Front frame of a hot-swap drive tray; it carries the lever, the release button and two lights. Datum, in mm: x right of the drive's centre, y rearward from its front face, z up from the underside.
- Lever: turns on an upright 3 mm pin at x -41.5, y -33.5, knurled to 3.2 near its top. Its fork is 20.8 high inside, its hub 8.5 in radius. Stop it at 45° open, when its plate is 5 from the pin's axis. Loads: 60 N, fore and aft, on its upper toe, 13 left of the pin; 30 N by hand at its end, 64 from the pin, also against the stop.
- Lever spring: coil 5.7 across on the pin.
- Button: 13 high, slides 3.5 right. At rest its neck ends at x 36.3 and its runners start at x 20.3. Its spring, 5 across, ends at x 48.6.
- Light pipes: 2 mm, ending at y -41, x 53, z 8.6 and 15.8.
- Rear support at y -21: 2.9 screws at x ±47.2, z 5.4 and 19.9, entering 7.4; dowel 2.4 at x -43.9, z 12.65.
- Shield: spring fingers 8.6 apart, with 1.6 slits, end behind the top edge at y -19.7; two more run forward past the right side to y -24.6, at x 56.
- Cooling air passes through.
- UL 94 V-0; 200,000 a year.

So many interfaces in one piece call for an injection moulding, in PC-ABS V0. It draws front to rear, with slides for the top and pivot bore and for the right side.

Two lugs 3.4 mm thick carry the pin inside the lever's fork. The hand's 30 N at the open stop loads the pin most: the plate presses on the lugs 8.8 mm along from the pin with 30 x 64/8.8 = 218 N, so the pin takes 218 + 30 = 248 N, half on each lug. The upper lug bears over only 2.6 mm, below its lead-in, so the pressure there is 124/(3 x 2.6) = 16 MPa; PC-ABS yields near 50 MPa. The 60 N on the upper toe puts less on this lug, about 80 N. The 2.98 mm bore grips the pin, and the upper one has a lead-in. Shoulders on the lugs stop the lever at 45 degrees. Two cradles hold the spring's coil on the axis while the pin goes in.

The button runs in a 1.5 mm wall. The wall's edge at x 39.8 stops its neck after 3.5 mm, and ribs stop the runners on the way back. Openings in this wall and the open pocket let air through.

Each light window is 2.2 mm wide, with a funnel behind it for the pipe's tip. The screw bosses have 2.3 mm pilot holes, 9 mm deep at the left and 11.5 mm at the right.

The model, in CadQuery:

```python
"""Bezel."""

from math import cos, radians, sin, tan
import cadquery as cq

DRAFT = 0.5  # the mouldings' inside corners are left sharp where a maker would round them
SLOPE = tan(radians(DRAFT))
PLAY = 0.2
CLEAR = 60  # a cut that runs this far across is clear of the tray
EAR_X = 43
PIPE_D = 2
PIPE_X = 53
WINDOW_ZS, WINDOW_D = (8.6, 15.8), 3.4
HEIGHT, FACE_Y, BACK_Y, LIP_T = 26, -41.5, -21, 1.5
MID = HEIGHT / 2
BEZEL_X, SIDE_X, SIDE_Z, DECK_X, DECK_Z = (-48.3, 56.3), 55.5, (2, 21.8), (50, 51.8), 24.3
POCKET_X, POCKET_Z = (-29.5, 48.6), (2, 22.6)
GRID_Y, GRID_X, GRID_AT, GRID_HOLE, GRID_PITCH = (-35, -33.5), 39.8, (44.1, 14), (2.6, 3), (3.6, 4.2)
GUSSETS, GUSSET_X, GUSSET_T, RAMP_Y, BLOCK_Y = 8, -16.5, 1, (-39.7, -35.5), -23.5
HUB_GAP, RIM_W, DIVIDER_X, DIVIDER_T = 0.7, 3, -12, 2
PIPE_ROOM, FACE_T, FUNNEL_D, FUNNEL_L = (50.6, 54.2, 2.5, 20.5), 2.8, 4.2, 1.2
WEB_X, WEB_Y, LUG_R, LUG_T, SHOULDER_U, PIN_GRIP, STOP_L = -51, -23, 4.6, 3.4, (-8.8, -5), 0.02, 2.8
CRADLE_ZS, CRADLE_T, CRADLE_W = (9.6, 14.4), 1.4, 8.4
BOSS_X, BOSS_ZS, BOSS_R, BOSS_Y, PILOT_D, PILOT_LS = 47.2, (5.4, 19.9), 2.8, -31, 2.3, (9, 11.5)
LEFT_BOSSES, RIGHT_BOSSES = ([(side * BOSS_X, z) for z in BOSS_ZS] for side in (-1, 1))
FREE_HOLE = 3.4
RIVET_Z = sum(BOSS_ZS) / 2
PIVOT = (-41.5, -33.5)
HUB_R = 8.5
HUB_TILT = 7
HUB_FACE = 7.6
HUB_WALL = 2.6
CHEEK_T = 2.5
TOE = [(-13.9, 2.8), (-14.5, 0.2), (-11.6, 0.2), (-8.6, -1.6)]
OPEN = 45
PIN_D = 3
PIN_POINT = 0.6
COIL_WIRE = 0.9
COIL_R = 2.4
BUTTON_H = 13
RUNNER_X = (20.3, 40.6)
BUTTON_WALL = 1.6
SPRING_D = 5
FINGER_PITCH = 8.6
SLIT = 1.6
SUPPORT_WALL = 1.8
SUPPORT_RIBS = (-EAR_X - SUPPORT_WALL / 2, DIVIDER_X, 19.5, 34, EAR_X + SUPPORT_WALL / 2)
DOWEL_AT, DOWEL_D = (SUPPORT_RIBS[0], RIVET_Z), 2.4


def across(y):
    """The plane across the tray at y, facing the front."""
    return cq.Workplane("XZ", origin=(0, y, 0))


def along(x):
    """The plane along the tray at x, facing right."""
    return cq.Workplane("YZ", origin=(x, 0, 0))


def block(x0, x1, z0, z1, root, end, hollow=False):
    """A drafted block from y = root, where its sizes hold, to y = end: plastic narrows that way, a hollow widens."""
    wide, long, high = x1 - x0, abs(end - root), z1 - z0
    lean = long * SLOPE * (-1 if hollow else 1)
    return (
        cq.Workplane("XY")
        .wedge(wide, long, high, lean, lean, wide - lean, high - lean, centered=(True, False, True))
        .rotate((0, 0, 0), (0, 0, 1), 0 if end > root else 180)
        .translate(((x0 + x1) / 2, root, (z0 + z1) / 2))
    )


def span(x0, x1, z0, z1, y0, y1):
    """A straight block by its limits."""
    return cq.Workplane("XY").box(x1 - x0, y1 - y0, z1 - z0, centered=False).translate((x0, y0, z0))


def cone(x, z, y0, y1, r0, r1):
    """A cone along y, with radius r0 at y0 and r1 at y1."""
    return cq.Workplane(obj=cq.Solid.makeCone(r0, r1, y1 - y0, cq.Vector(x, y0, z), cq.Vector(0, 1, 0)))


def turned(point, angle):
    """A point turned about the origin."""
    (u, v), a = point, radians(angle)
    return u * cos(a) - v * sin(a), u * sin(a) + v * cos(a)


def polar(radius, angle):
    return turned((radius, 0), angle)


def hub_room(radius, z=0):
    """The plan of the bezel's cut-out round the hub. Its rear edge clears the open lever's toe."""
    toe = turned(TOE[0], -OPEN - 1)
    start, middle, end = (polar(radius, angle) for angle in (10, 41, 72))
    beyond = (2 * toe[0] - end[0], 2 * toe[1] - end[1])
    ahead = polar(15, -80)
    front = (start[0] + ahead[0], start[1] + ahead[1])
    return (
        cq.Workplane("XY", origin=(*PIVOT, z))
        .moveTo(*start)
        .threePointArc(middle, end)
        .lineTo(*beyond)
        .lineTo(beyond[0], front[1])
        .lineTo(*front)
        .close()
    )


def on_hub(u, v):
    """A point u along the hub's face and v behind the pivot."""
    return turned((u, v), -HUB_TILT)


cheek = CHEEK_T + PLAY
bezel = block(*BEZEL_X, 0, HEIGHT, BACK_Y, FACE_Y).faces("<Y").edges().chamfer(0.3)

# The side steps in behind the lip
side = (
    across(FACE_Y + LIP_T)
    .polyline([(SIDE_X - SIDE_Z[0], 0), (CLEAR, 0), (CLEAR, HEIGHT), (DECK_X[0], HEIGHT), (DECK_X[0], DECK_Z), (DECK_X[1], DECK_Z),
               (SIDE_X, SIDE_Z[1]), (SIDE_X, SIDE_Z[0])])
    .close()
    .extrude(FACE_Y)
)
bezel = bezel.cut(side)

# Sunken deck, with gussets behind the lip and notched blocks in front of the fingers
deck = (
    along(PIVOT[0])
    .polyline([(RAMP_Y[0], HEIGHT), (RAMP_Y[1], DECK_Z), (BLOCK_Y, DECK_Z), (BLOCK_Y, HEIGHT)])
    .close()
    .extrude(SIDE_X - PIVOT[0])
)
slits = (
    cq.Workplane("XY", origin=(0, 0, DECK_Z))
    .pushPoints([(GUSSET_X + n * FINGER_PITCH, BLOCK_Y) for n in range(-1, GUSSETS)])
    .rect(SLIT, 6)
    .extrude(HEIGHT - DECK_Z)
)
gussets = (
    cq.Workplane("XY", origin=(0, 0, DECK_Z))
    .pushPoints([(GUSSET_X + n * FINGER_PITCH, sum(RAMP_Y) / 2) for n in range(GUSSETS)])
    .rect(GUSSET_T, RAMP_Y[1] - RAMP_Y[0])
    .extrude(HEIGHT - DECK_Z)
)
rim = hub_room(HUB_R + HUB_GAP + RIM_W, DECK_Z).extrude(HEIGHT - DECK_Z)
bezel = bezel.cut(deck.union(slits).cut(rim).cut(gussets))

# Room for the hub, the pocket behind the lever, and the rooms behind it
bezel = (
    bezel.cut(hub_room(HUB_R + HUB_GAP).extrude(HEIGHT))
    .cut(block(-CLEAR, POCKET_X[0] - LIP_T, cheek + 0.5, POCKET_Z[1], WEB_Y, FACE_Y, hollow=True))
    .cut(block(PIVOT[0], POCKET_X[1], *POCKET_Z, GRID_Y[1], FACE_Y, hollow=True))
    .cut(block(POCKET_X[0], DIVIDER_X - DIVIDER_T / 2, *POCKET_Z, GRID_Y[1], BACK_Y, hollow=True))
    .cut(block(DIVIDER_X + DIVIDER_T / 2, POCKET_X[1], *POCKET_Z, GRID_Y[1], BACK_Y, hollow=True))
    .cut(block(*PIPE_ROOM, FACE_Y + FACE_T, BACK_Y, hollow=True))
)
bezel = (
    bezel.copyWorkplane(across(FACE_Y))
    .pushPoints([(PIPE_X, z) for z in WINDOW_ZS])
    .cskHole(PIPE_D + PLAY, WINDOW_D, 70, FACE_T)
)

# Funnels lead the pipes' tips into the windows
for z in WINDOW_ZS:
    funnel = cone(PIPE_X, z, FACE_Y + FACE_T - FUNNEL_L, FACE_Y + FACE_T, (PIPE_D + PLAY) / 2, FUNNEL_D / 2)
    bezel = bezel.cut(funnel.intersect(block(*PIPE_ROOM, FACE_Y + FACE_T, FACE_Y)))

# The wall in which the button runs, with the vent grid; behind it, the button's left stops and its spring's seat
stop = RUNNER_X[0] - BUTTON_WALL
grid = (
    cq.Workplane("XZ", origin=(GRID_AT[0], GRID_Y[1], GRID_AT[1]))
    .rarray(*GRID_PITCH, 2, 3)
    .rect(*GRID_HOLE)
    .extrude(GRID_Y[1] - GRID_Y[0])
)
wall = (
    span(stop, POCKET_X[1] + 1, POCKET_Z[0] - 1, POCKET_Z[1] + 1, *GRID_Y)
    .cut(span(stop, GRID_X, MID - BUTTON_H / 2 - PLAY, MID + BUTTON_H / 2 + PLAY, *GRID_Y))
    .cut(grid)
)
bezel = bezel.union(wall)
for limits in (
    (stop, RUNNER_X[0], POCKET_Z[0] - 1, MID - BUTTON_H / 2 - PLAY),
    (stop, RUNNER_X[0], MID + BUTTON_H / 2 + PLAY, POCKET_Z[1] + 1),
    (POCKET_X[1] - 1.2, POCKET_X[1] + 1, BOSS_ZS[0], MID - SPRING_D / 2 - PLAY),
    (POCKET_X[1] - 1.2, POCKET_X[1] + 1, MID + SPRING_D / 2 + PLAY, BOSS_ZS[1]),
):
    bezel = bezel.union(span(*limits, GRID_Y[1], GRID_Y[1] + STOP_L))

# Screw bosses in the pocket's right corners
for z0, z1 in ((POCKET_Z[0] - 1, BOSS_ZS[0] + BOSS_R), (BOSS_ZS[1] - BOSS_R, POCKET_Z[1] + 1)):
    bezel = bezel.union(block(BOSS_X - BOSS_R, POCKET_X[1] + 1, z0, z1, GRID_Y[1], BACK_Y))

# Two pivot lugs on a web, with the left screw bosses; the open lever's face plate stops on their shoulders
lugs = block(WEB_X - 1, POCKET_X[0] - 1, cheek, HEIGHT - cheek, BACK_Y, WEB_Y)
for z in (cheek, HEIGHT - cheek - LUG_T):
    lugs = lugs.union(block(WEB_X - 1, POCKET_X[0] - 1, z, z + LUG_T, BACK_Y, FACE_Y))
for z0, z1 in ((cheek + 1, BOSS_ZS[0] + BOSS_R), (BOSS_ZS[1] - BOSS_R, HEIGHT - cheek - 1)):
    lugs = lugs.union(block(WEB_X - 1, BOSS_R - BOSS_X, z0, z1, BACK_Y, BOSS_Y))
rear = BACK_Y - PIVOT[1]
shoulder = [turned(on_hub(u, HUB_WALL - HUB_FACE), -OPEN) for u in SHOULDER_U]
plan = (
    cq.Workplane("XY", origin=(*PIVOT, 0))
    .moveTo(*polar(LUG_R, 215))
    .threePointArc(polar(LUG_R, 260), polar(LUG_R, 305))
    .lineTo(HUB_R + 0.5, 0.2)
    .lineTo(HUB_R + 3, 0.2)
    .lineTo(HUB_R + 3, rear)
    .lineTo(WEB_X - PIVOT[0], rear)
    .lineTo(*shoulder[0])
    .lineTo(*shoulder[1])
    .close()
    .moveTo(0, 0)
    .circle((PIN_D - PIN_GRIP) / 2)
    .extrude(HEIGHT)
)
bezel = bezel.union(lugs.intersect(plan))

# Two cradles hold the lever spring's coil on the axis, and the upper bore has a lead-in for the pin
coil = cq.Workplane("XY", origin=(*PIVOT, 0)).circle(COIL_R + COIL_WIRE / 2 + PLAY).extrude(HEIGHT)
for z in CRADLE_ZS:
    cradle = block(PIVOT[0] - CRADLE_W / 2, PIVOT[0] + CRADLE_W / 2, z, z + CRADLE_T, WEB_Y, PIVOT[1])
    bezel = bezel.union(cradle.cut(coil))
bezel = (
    bezel.copyWorkplane(cq.Workplane("XY", origin=(0, 0, HEIGHT - cheek)))
    .pushPoints([PIVOT])
    .cskHole(PIN_D - PIN_GRIP, PIN_D + 2 * PIN_POINT, 82, LUG_T)
)

# The screws' cored pilot holes, and the hole for the support's dowel
for places, depth in zip((LEFT_BOSSES, RIGHT_BOSSES), PILOT_LS):
    for x, z in places:
        bezel = bezel.cut(cone(x, z, BACK_Y - depth, BACK_Y, PILOT_D / 2 - depth * SLOPE, PILOT_D / 2))
        bezel = bezel.cut(cone(x, z, BACK_Y - FREE_HOLE / 2, BACK_Y, 0, FREE_HOLE / 2))
dowel = across(BACK_Y).moveTo(*DOWEL_AT).circle((DOWEL_D + PLAY) / 2).extrude(BACK_Y - WEB_Y)
bezel = bezel.cut(dowel)

result = bezel
```
